The front of a round robot vacuum touches skirting boards and chair legs all day. This part meets them first, so that the hard bumper neither marks them nor gets scratched.

- It sits in a shallow groove round the bumper: floor radius 149.5 mm about the robot's centre, z 26.8 to 38.2 above the floor.
- The groove ends 10.3 mm ahead of the centre on both sides, with 3.2 mm corners.
- The bumper's face beside the groove is at a radius of about 149.9 mm.
- The bumper is ABS, and the strip is glued to the floor of the groove.
- It may not stand out beyond radius 155 mm.
- Knocks: 2 kg at 0.3 m/s, or 0.09 J.
- Indoor use, daylight, household cleaners.
- 50,000 a year.

EPDM resists light and household cleaners. It is cut from 1.5 mm sheet with a steel-rule die, as a straight band about 450 mm long, and then laid round the bumper. Bending 1.5 mm sheet to a 150 mm radius stretches its outer face by only 0.75 / 150 = 0.5 %, so a curved moulding would gain nothing.

Glue alone holds the band, for the groove is only about 0.4 mm deep. Many glues grip EPDM poorly, so it must be one that its maker rates for EPDM on ABS.

The outer face reaches radius 151 mm. It stands about 1.1 mm proud of the bumper and meets a flat wall first.

The band is 11 mm high, which leaves 0.2 mm to each edge of the groove for laying by hand. Its ends have 3 mm corners that follow the groove and give a fingernail less to lift.

CAD program (CadQuery, mm):

```python
"""Buffer strip."""

import math
import cadquery as cq

BODY_R = 150
Z_BUMPER = 23
WINDOW_Z = 50
STRIP_R, STRIP_T, STRIP_ANGLE, STRIP_Z, STRIP_H, STRIP_CORNER = 149.5, 1.5, 86, 27, 11, 3


def strip_ends():
    """The side view of the buffer strip, with its round corners."""
    x0 = BODY_R * math.cos(math.radians(STRIP_ANGLE))
    return (
        cq.Workplane("XY", origin=(x0, 0, STRIP_Z))
        .box(2 * BODY_R - x0, 4 * BODY_R, STRIP_H, centered=(False, True, False))
        .edges("|Y")
        .fillet(STRIP_CORNER)
    )


strip = (
    cq.Workplane("YZ")
    .moveTo(-STRIP_R - STRIP_T, Z_BUMPER)
    .rect(STRIP_T, WINDOW_Z - Z_BUMPER, centered=False)
    .revolve(180, (0, 0, 0), (0, 1, 0))
    .intersect(strip_ends())
)

result = strip
```
